A filament run-out sensor has to hang below a steel plate in a printer's spool bay, and this piece holds it there.

Datum: the point midway between the sensor's two screws, on its mounting face. The sensor lies on the +x side, 28 mm long in y. Its two M3 clearance holes are at y = ±9 mm, z = 0, and its case ends at z = −4.5 mm. The plate's underside is at z = 83 mm, with two M3 threads at x = −14 mm, y = −9 and 4 mm. The sensor's lead, 2.2 mm thick, comes from the −x side at about z = 69 mm and plugs into the sensor's top.

The sensor weighs 10 g. The filament runs along y, 8 mm above the screws, and drags on it with a few newtons. The bay is warm and dry. Quantity: 400 a year, one for each printer.

The sensor's face is upright and the plate above it is level, so one fold joins the two: an angle in 2 mm steel, laser-cut, bent, tapped and powder-coated.

The web is 28 mm wide, as long as the sensor, and runs from the plate down to the lower edge of the case, so the case is backed over its whole length. The filament's drag acts along the web's width, its stiff direction. The web stands across the lead's straight way to the sensor, so the lead has to go round the web's edge at y = −14 mm. The foot turns away from the sensor and reaches 22 mm, which takes the plate's threads at 14 mm and leaves the screw heads clear of the bend.

The sensor's two holes are tapped M3 straight into the sheet. Two millimetres give four turns, enough for a 10 g sensor, and no loose nuts have to be held in the bay. The foot has 3.4 mm clearance holes.

The part in build123d (millimetres):

```python
"""Right sensor bracket."""

from build123d import *

FRAME_SHEET = 2
PLATE = 3
CLEAR = {2: 2.4, 3: 3.4, 4: 4.5, 5: 5.5}
SIDES = (-1, 1)  # right, left
GANTRY_Z = 472
RIGHT_SENSOR, LEFT_SENSOR = (15.5, 394), (207, 445)  # y and z of their middles on the filament; the right one lies, the left one stands
SENSOR = (12, 28, 17.5)
SENSOR_TOP = 5
SENSOR_HOLES = 18
SENSOR_SCREW_Z = -8
SENSOR_FOOT, SENSOR_FOOT_HOLES = 22, (0, 13, (-14, -2.5))  # the foot's reach; its holes' spacing in x and y, and their middle
LOW = (Align.CENTER, Align.CENTER, Align.MIN)
CUT = Mode.SUBTRACT
UP = (0, 0, 1)
DOWN = (0, 0, -1)
REAR = (1, 0, 0)
FRONT = (-1, 0, 0)
LEFT = (0, 1, 0)


def at(x, y, z, way=UP, x_way=None):
    """A place whose z axis points along way."""
    return Location(Plane((x, y, z), x_dir=x_way or (LEFT if way[0] else REAR), z_dir=way))


def grid(a, b, middle=(0, 0)):
    """The corners of an a x b hole pattern; two holes if a or b is 0."""
    return sorted({(middle[0] + i * a / 2, middle[1] + j * b / 2) for i in SIDES for j in SIDES})


def boss(points, d, length, way=UP, mode=Mode.ADD):
    with Locations(*[at(*point, way) for point in points]):
        Cylinder(d / 2, length, align=LOW, mode=mode)


def drill(points, d, depth, way=DOWN):
    boss(points, d, depth, way, CUT)


def outline(points, mode=Mode.ADD):
    """A polygon in a sketch, whichever way round its points run."""
    points = [tuple(point)[:2] for point in points]
    area = sum(a[0] * b[1] - b[0] * a[1] for a, b in zip(points, points[1:] + points[:1]))
    return Polygon(*(points if area > 0 else points[::-1]), align=None, mode=mode)


def folded(points, t):
    """The section of a bent sheet: one face runs along the points, the metal lies to its left, the inside radius is t."""
    face = [Vector(point) for point in points]
    ways = [(b - a).normalized() for a, b in zip(face, face[1:])]
    lefts = [Vector(-way.Y, way.X) for way in ways]
    back = [p + (a + b) * (t / (1 + a.dot(b))) for p, a, b in zip(face, [lefts[0], *lefts], [*lefts, lefts[-1]])]
    with BuildSketch() as section:
        outline(face + back[::-1])
        for k in range(1, len(face) - 1):
            outer, inner = (face, back) if ways[k - 1].cross(ways[k]).Z > 0 else (back, face)
            fillet(section.vertices().sort_by_distance(inner[k])[0], t)
            fillet(section.vertices().sort_by_distance(outer[k])[0], 2 * t)
    return section.sketch


SENSOR_SEATS = [(RIGHT_SENSOR[0], RIGHT_SENSOR[1] + SENSOR_SCREW_Z), (LEFT_SENSOR[0] - SENSOR_SCREW_Z, LEFT_SENSOR[1])]  # y and z midway between each sensor's screws
z = SENSOR_SEATS[0][1]
below = SENSOR[2] - SENSOR_TOP + SENSOR_SCREW_Z
screws_at = grid(SENSOR_HOLES, 0)

top = GANTRY_Z - PLATE - z
with BuildPart() as bracket:
    extrude(Plane.XZ * folded([(0, -below), (0, top), (-SENSOR_FOOT, top)], FRAME_SHEET), SENSOR[1] / 2, both=True)
    drill([(0, *point) for point in screws_at], 3, FRAME_SHEET, FRONT)
    drill([(*point, top) for point in grid(*SENSOR_FOOT_HOLES)], CLEAR[3], FRAME_SHEET)

result = bracket.part
```
